This beam joins the drive end of a ceiling-mounted patient support and carries its winches and electrical enclosure. Datum: mid-length, top face, centre line.

- Space: 3,308 mm between two rails. Rope sheaves turn from 107 mm below the top.
- Ceiling plates on top: M8 at x = ±1,192 and ±1,308, 25 mm either side of the centre line.
- Winches on the front: M8 at x = ±90, ±1,417.5 and ±1,612.5, each 22 and 65 mm down.
- Enclosure: M8 at x = ±300 and ±600, 22 mm down, and ±710, 65 mm down.
- Sheave posts below: M8 at x = ±1,595, on the centre line. Earth screw M6 below, x = −400.
- Load: 75 kg about the middle, 20 kg at each end. Each post takes 370 N of rope pull forwards and inwards, 1 kN in a fall.
- Two fitters lift it. 12 a year.

I use square aluminium tube, 80 x 80 x 4 mm, sawn to 3,300 mm. It weighs 11 kg and stays 27 mm above the sheaves.

Taking all 75 kg at mid-span between ceiling plates 2,500 mm apart gives 740 × 2,500 / 4 = 463 N m. Through the cross holes nearest the middle that is about 16 MPa. The sag is at most 3 mm, and less in practice because the load is spread.

The walls are the weak point: an M8 bolt tightened through a hollow tube squeezes them together. So each of the 28 bolt holes is 12.05 mm in the wall where the bolt enters and 9 mm in the other. A 12 mm sleeve can pass the first wall, stand on the second and take the clamping force.

All holes are drilled, and nothing is welded.

CAD program (CadQuery, mm):

```python
"""Cross beam. The origin is the tube's middle, 40 mm below the brief's datum on the top face; the front faces -Y."""

import cadquery as cq

CLEAR = {3: 3.4, 4: 4.5, 5: 5.5, 6: 6.6, 8: 9, 10: 11}  # clearance holes
HALF_WIDTH, RAIL_TOP = 1750, 4400
ROPE_U = -110
ROPE_X = HALF_WIDTH + ROPE_U
CLAW_X = 58
CLAW_Y = 25
SHEAVE_R = 45
BEAM = 80
BEAM_WALL = 4
BEAM_HALF = 1650
BEAM_LOW = RAIL_TOP - BEAM
SLEEVE_HOLE = 12.05
BEAM_HANGER_X, BEAM_FIX_Z, CORNER_X = 1250, (4335, 4378), ROPE_X - SHEAVE_R
WINCH_X = 1425
WINCH_T = 15
WINCH_GAP = 180
OUTER_X = WINCH_X + WINCH_GAP
SIDE_FIX_X = 90
TAB_X = 710
BOX_FIX_X = (-600, -300, 300, 600)
STUD_D = 6
BEAM_EARTH = -400

WINCH_PLATE_X = (WINCH_X - WINCH_T / 2, OUTER_X + WINCH_T / 2)
TAB_BOLTS = [(s * TAB_X, BEAM_FIX_Z[0]) for s in (-1, 1)]
BOX_BOLTS = [(x, BEAM_FIX_Z[1]) for x in BOX_FIX_X] + TAB_BOLTS

# The beam's faces, each with its normal pointing into the beam
BACK = cq.Plane(origin=(0, BEAM / 2, 0), xDir=(1, 0, 0), normal=(0, -1, 0))
TOP = cq.Plane(origin=(0, 0, BEAM / 2), xDir=(1, 0, 0), normal=(0, 0, -1))
BOTTOM = cq.Plane(origin=(0, 0, -BEAM / 2), xDir=(1, 0, 0), normal=(0, 0, 1))


def holes(d, depth, face, points):
    """Cylinders that start at the points on the face and run into the beam."""
    return cq.Workplane(face).pushPoints(points).circle(d / 2).extrude(depth)


def beam_bolts():
    """The faces where the bolts through the beam enter it, each with the places on that face."""
    h = BEAM / 2
    across = [(s * x, z) for s in (-1, 1) for x in (*WINCH_PLATE_X, SIDE_FIX_X) for z in BEAM_FIX_Z] + BOX_BOLTS
    return [
        (BACK, [(x, z - BEAM_LOW - h) for x, z in across]),
        (TOP, [(s * CORNER_X, 0) for s in (-1, 1)]),
        (BOTTOM, [(s * BEAM_HANGER_X + a * CLAW_X, b * CLAW_Y) for s in (-1, 1) for a in (-1, 1) for b in (-1, 1)]),
    ]


bore = BEAM - 2 * BEAM_WALL
beam = (
    cq.Workplane("XY")
    .box(2 * BEAM_HALF, BEAM, BEAM)
    .edges("|X")
    .fillet(BEAM_WALL)
    .cut(cq.Workplane("XY").box(2 * BEAM_HALF, bore, bore))
)
for face, spots in beam_bolts():
    beam = beam.cut(holes(CLEAR[8], BEAM, face, spots))
    beam = beam.cut(holes(SLEEVE_HOLE, BEAM_WALL, face, spots))
beam = beam.cut(holes(STUD_D, BEAM_WALL, BOTTOM, [(BEAM_EARTH, 0)]))

result = beam
```
